Background: an intermediate shaft in a valve actuator takes torque from one wheel and passes it to a slower one. Positions are in mm from the rear face of its rear bearing.

- Rear ball bearing: 6 mm bore, 0 to 5.
- Incoming wheel: 8 mm bore, 6 wide, 16.8 to 22.8, tempered steel, pushed on from the rear; 3.6 N m at the peak.
- Driven wheel: 54 teeth, module 1, shift -0.3, 23.8 to 31.8, at 33 mm centre distance; tooth force 605 N at the peak.
- Front: a drawn needle cup without an inner ring, for a 6 mm journal, open at 35.3, closed by a floor at 42.7; 0.5 kN. The floor may carry the shaft's weight. Before the cup stands a ledge of the housing, 34.3 to 35.3, with an 8 mm hole.
- Greased for life, 36,500 strokes.
- 2,000 a year.

The needles run straight on the steel, so the front journal has to be hard and ground. The teeth need a hard case too, at about 1,280 MPa of contact pressure. One piece of case-hardened 16MnCr5 serves both.

The centre distance leaves 12 teeth, and a shift of +0.3 keeps so few from being undercut. They are 9.3 mm long, to cover the wheel with some to spare. Their rear face is the stop for the incoming wheel, which presses onto a knurl 8.05 mm across, after a plain 7.95 mm pilot.

The rear journal is 5.98 mm, which lets the ball bearing slip on. The same size in front would be too slack for the needles, whose track should be 6 h6, or 5.992 to 6.000 mm: it would be at least 0.012 mm too small. So the front journal is ground to 6 h6, and drawn in the middle of that, at 5.996 mm. Beside each journal is a 5.6 mm relief, 1 mm wide, for the grinding wheel. The front relief is the thinnest place near the load: 0.5 kN at 5.2 mm bends it with about 150 MPa. At 42.5 mm long, the shaft has 0.2 mm of end play before the cup's floor.

CAD program (build123d, mm):

```python
"""Slow pinion."""

import math
from collections import namedtuple
from build123d import *

LEAD_IN, EDGE_BREAK = 0.5, 0.3
JOINT_Z = -38.5
BOSS_Z = -47
POST_Z = -79


def polar(centre, distance, angle):
    return centre[0] + distance * math.cos(math.radians(angle)), centre[1] + distance * math.sin(math.radians(angle))


OUTPUT_BALL = (25, 37, 7)  # 6805: 2.6 kN against 1.15
FRONT_BALL = (12, 28, 8)  # 6001: 2.36 kN against 1.45
REAR_BALL = (12, 24, 6)  # 6901: 1.46 kN against 0.9
NEEDLE, NEEDLE_BASE, NEEDLE_LEDGE = (6, 10, 9), 1.6, 1  # BK 0609: 2.6 kN against 0.5; its closed end takes the shaft's weight
Flanged = namedtuple("Flanged", "bore outside width flange flange_t")
LARGE_BALL = Flanged(6, 15, 5, 17, 1.2)  # F696: 0.52 kN against 0.3
SMALL_BALL = Flanged(4, 9, 4, 10.3, 1)  # F684: 0.22 kN against 0.15
SLIDING = -0.03
SLIP = -0.02
NEEDLE_FIT = -0.004  # the needles' track is ground to 6 h6, 5.992 to 6.000; drawn at the middle
BEARING_FIT = 0.01
KNURLED = 0.05
END_PLAY, RELIEF_W, RELIEF_DEPTH = 0.2, 1, 0.2
OUTPUT_BALL_Z, FRONT_BALL_Z, REAR_BALL_Z, NEEDLE_Z = -13.5, -14.7, JOINT_Z - REAR_BALL[2], JOINT_Z - NEEDLE[2]
Stage = namedtuple("Stage", "module wheel pinion heading face width")
STAGES = [Stage(1.25, 49, 13, 0, -15.5, 14),
          Stage(1, 54, 12, 148, -51, 8),
          Stage(0.6, 57, 12, 176, -60, 6),
          Stage(0.5, 64, 14, 241, -67, 4),
          Stage(0.5, 64, 14, 277, -72, 4)]
SHIFT, BACKLASH, PRESSURE_ANGLE, PINION_LEAD = 0.3, 0.05, 20, 0.3  # shift in modules; backlash in mm off every tooth
PLATE_BALLS = {2: LARGE_BALL, 3: SMALL_BALL, 4: SMALL_BALL}  # by axis
WHEEL_BORES = [25, 11, 8, 5.5, 5.5]
Key = namedtuple("Key", "width height length in_shaft in_hub")
Clip = namedtuple("Clip", "groove_d groove_w thickness band lug")
Hub = namedtuple("Hub", "outside length interference key clip")
HUBS = [Hub(40, 19.5, 0.035, Key(8, 7, 18, 4, 3.3), Clip(23.9, 1.3, 1.2, 3, 4.4)),
        Hub(22, 20, 0.025, Key(4, 4, 18, 2.5, 1.8), Clip(10.5, 1.1, 1, 1.8, 3.3))]
SHAFT_D = 12
SHAFT_COLLAR_Z = -0.5
LIP_SEAL = (25, 32, 4)
SHAFT_END_Z = 45
SHOULDER_D, ABUTMENT_D, ABUTMENT_L = 28, 15, 0.6  # each bears on an inner ring only
SHAFT_GROUND_D = SHAFT_D - 0.02  # 12 h8
FLAT = (Align.CENTER, Align.CENTER, Align.MIN)


def tip_d(module, teeth, shift):
    return module * (teeth + 2 + 2 * shift)


def pinion_d(stage):
    return tip_d(stage.module, stage.pinion, SHIFT)


Shaft = namedtuple("Shaft", "start steps")
HUB_Z = [stage.face - hub.length for stage, hub in zip(STAGES, HUBS)]
NECK_D, OUTPUT_PINION_Z = 13.6, -30.5
REAR_JOURNAL = [(REAR_BALL[0] + BEARING_FIT, JOINT_Z - RELIEF_W), (REAR_BALL[0] - 2 * RELIEF_DEPTH, JOINT_Z)]


def front_journal(ball, z):
    return [(ball[0] - 2 * RELIEF_DEPTH, z + RELIEF_W), (ball[0] + BEARING_FIT, z + ball[2])]


def keyed_seat(k, end):
    """A pilot for the hub, the circlip's groove, and the seat."""
    bore, hub = WHEEL_BORES[k], HUBS[k]
    return [(bore + SLIDING, HUB_Z[k] - hub.clip.groove_w), (hub.clip.groove_d, HUB_Z[k]), (bore + hub.interference, end)]


def layshaft(k, front, end, fit=SLIP):
    """The shaft on axis k: it carries the wheel of stage k and the pinion of the stage before. Its front journal runs from front to end, and has its own fit."""
    ball, seat = PLATE_BALLS[k], WHEEL_BORES[k]
    face, relief = POST_Z + ball.flange_t, ball.bore - 2 * RELIEF_DEPTH
    return Shaft(face - ball.width, [(ball.bore + SLIP, face + END_PLAY - RELIEF_W), (relief, face + END_PLAY),
                                     (seat - KNURLED, STAGES[k].face - STAGES[k].width), (seat + KNURLED, STAGES[k].face),
                                     (pinion_d(STAGES[k - 1]), STAGES[k - 1].face + PINION_LEAD), (seat, front),
                                     (relief, front + RELIEF_W), (ball.bore + fit, end)])


SHAFTS = [Shaft(REAR_BALL_Z, [*REAR_JOURNAL, (ABUTMENT_D, JOINT_Z + ABUTMENT_L), *keyed_seat(0, STAGES[0].face), (SHOULDER_D, OUTPUT_BALL_Z),
                              *front_journal(OUTPUT_BALL, OUTPUT_BALL_Z), (LIP_SEAL[0] + SLIDING, SHAFT_COLLAR_Z), (SHAFT_GROUND_D, SHAFT_END_Z)]),
          Shaft(HUB_Z[1] - 3, [*keyed_seat(1, STAGES[1].face + LEAD_IN), (REAR_BALL[0] + SLIDING, REAR_BALL_Z), *REAR_JOURNAL, (NECK_D, OUTPUT_PINION_Z),
                               (pinion_d(STAGES[0]), STAGES[0].face + PINION_LEAD), (NECK_D, FRONT_BALL_Z), *front_journal(FRONT_BALL, FRONT_BALL_Z)]),
          layshaft(2, NEEDLE_Z - NEEDLE_LEDGE - LEAD_IN, JOINT_Z - NEEDLE_BASE - END_PLAY, NEEDLE_FIT),
          *(layshaft(k, BOSS_Z - SMALL_BALL.flange_t - END_PLAY, BOSS_Z - SMALL_BALL.flange_t + SMALL_BALL.width) for k in (3, 4))]


def level(z, sketch):
    return Pos(0, 0, z) * sketch


def toothed(module, teeth, shift):
    """Involute spur teeth with round roots, one tooth on +x."""
    alpha, pitch_r = math.radians(PRESSURE_ANGLE), module * teeth / 2
    base, tip = pitch_r * math.cos(alpha), tip_d(module, teeth, shift) / 2
    root = tip - 2.25 * module
    thickness = module * (math.pi / 2 + 2 * shift * math.tan(alpha)) - BACKLASH

    def half(r):
        roll = math.acos(min(base / r, 1))
        return math.degrees(thickness / (2 * pitch_r) + math.tan(alpha) - alpha - math.tan(roll) + roll)

    foot = root + 0.2 * module
    radii = [foot + (tip - foot) * k / 4 for k in range(5)]
    with BuildSketch() as gear:
        with BuildLine():
            for k in range(teeth):
                at, step = 360 * k / teeth, 360 / teeth
                rise, fall = ([polar((0, 0), r, at + way * half(r)) for r in radii] for way in (-1, 1))
                Spline(rise)
                ThreePointArc(rise[-1], polar((0, 0), tip, at), fall[-1])
                Spline(fall[::-1])
                ThreePointArc(fall[0], polar((0, 0), root, at + step / 2), polar((0, 0), foot, at + step - half(foot)))
        make_face()
    return gear.sketch


def half_section(points):
    with BuildSketch(Plane.XZ) as section:
        Polygon(*points, align=None)
    return section.sketch


def shaft_section(shaft):
    """Half of a stepped shaft with chamfered ends, its rear end on z = 0."""
    points, z = [(0, 0)], 0
    for d, end in shaft.steps:
        points += [(d / 2, z), (d / 2, end - shaft.start)]
        z = end - shaft.start
    (rear, _), (front, _) = points[1], points[-1]
    return half_section([(0, 0), (rear - LEAD_IN, 0), (rear, LEAD_IN), *points[2:-1], (front, z - LEAD_IN), (front - LEAD_IN, z), (0, z)])


def edges_at(builder, z):
    return [edge for edge in builder.edges() if all(abs((edge @ t).Z - z) < 1e-3 for t in (0, 0.5, 1))]


def circles(builder, z, *diameters):
    return [edge for edge in edges_at(builder, z) if edge.geom_type == GeomType.CIRCLE and any(abs(2 * edge.radius - d) < 1e-3 for d in diameters)]


def keyseat_plane(k):
    """The floor of the keyseat in the shaft on axis k, its x along the shaft."""
    middle = HUB_Z[k] + HUBS[k].length / 2 - SHAFTS[k].start
    return Plane((WHEEL_BORES[k] / 2 - HUBS[k].key.in_shaft, 0, middle), x_dir=(0, 0, 1), z_dir=(1, 0, 0))


def teeth_span(k):
    """Where the pinion begins and ends on the shaft of axis k."""
    shaft = SHAFTS[k]
    at = shaft.steps.index(max(shaft.steps))
    return shaft.steps[at - 1][1] - shaft.start, shaft.steps[at][1] - shaft.start


def shoulders(k):
    """The chamfered shoulders of the pinion shaft on axis k, as (diameter, level), the rear one first."""
    steps = SHAFTS[k].steps
    return [(steps[3][0], steps[2][1])] if k < len(HUBS) else [(steps[2][0], steps[1][1]), steps[-3]]


k = 2

stage, (rear, front) = STAGES[k - 1], teeth_span(k)
with BuildPart() as shaft:
    revolve(shaft_section(SHAFTS[k]), Axis.Z)
    with Locations((0, 0, rear)):
        Cylinder(pinion_d(stage), front - rear, align=FLAT, mode=Mode.SUBTRACT)
    extrude(level(rear, toothed(stage.module, stage.pinion, SHIFT)), front - rear)
    for d, z in shoulders(k):
        chamfer(circles(shaft, z - SHAFTS[k].start, d), EDGE_BREAK)
    if k < len(HUBS):
        with BuildSketch(keyseat_plane(k)):
            SlotOverall(HUBS[k].key.length, HUBS[k].key.width)
        extrude(amount=HUBS[k].key.height, mode=Mode.SUBTRACT)

result = shaft.part
```
